Spare weight plates with 26 mm bores are dropped over an upright steel tube on a squat rack, 25 mm outside and 22 mm inside, whose open top end must be closed. The closure covers the cut edge, is pushed in by hand, stays in when plates brush past, and must never catch a plate on its way on or off. Indoor use; 10,000 are needed a year.

Nothing here carries load, so the task is grip without a fastener. I choose an injection-moulded TPE plug.

The cap is 25 mm across, the same as the tube, so it covers the edge and adds nothing for a plate to catch on. It is 3 mm thick, and a 2 mm radius round its top guides the plate's bore.

The stem is 21.6 mm in diameter and 14 mm long, an easy fit in the 22 mm bore. Three rounded rings on it measure 22.8 mm, so each is squeezed by 0.4 mm a side. The stem is cored from below to a wall of about 2 mm, which lets it give as the rings enter and keeps the moulding even. A 1 mm chamfer starts it in the tube. The rings are undercuts, but only 0.6 mm high in a soft material: once the core is drawn, the stem gives inward and they strip from the mould without slides.

CAD program (CadQuery, mm):

```python
"""Peg plug."""

import math

import cadquery as cq

THIN_WALL = 1.5  # of the steel tube that the plug closes
THIN_SKIN = 2
ROOT_R = 0.8
DRAFT = 0.5
RING_R = 1.2
RING_H = 0.6
SLIP = 0.4
CHAMFER = 1
PEG = 25
SLUG = PEG - 2 * THIN_WALL - SLIP
PLUG_CAP = 3
PLUG_L, PLUG_RINGS = 14, (4, 7, 10)

tip_r = SLUG / 2 - PLUG_L * math.tan(math.radians(DRAFT))

plug = (
    cq.Workplane("XZ")
    .polyline(
        [
            (0, PLUG_CAP),
            (PEG / 2, PLUG_CAP),
            (PEG / 2, 0),
            (SLUG / 2, 0),
            (tip_r, -PLUG_L),
            (0, -PLUG_L),
        ]
    )
    .close()
    .revolve(360, (0, 0, 0), (0, 1, 0))
    .faces(">Z")
    .edges()
    .fillet(THIN_SKIN)
    .faces("<Z")
    .edges()
    .chamfer(CHAMFER)
)

for z in PLUG_RINGS:
    ring = cq.Solid.makeTorus(SLUG / 2 + RING_H - RING_R, RING_R, cq.Vector(0, 0, -z))
    plug = plug.union(cq.Workplane(obj=ring))

hollow = (
    cq.Workplane("XY", origin=(0, 0, -PLUG_L))
    .circle(SLUG / 2 - THIN_SKIN)
    .extrude(PLUG_L, taper=2 * DRAFT)
    .faces(">Z")
    .edges()
    .fillet(ROOT_R)
)

result = plug.cut(hollow)
```
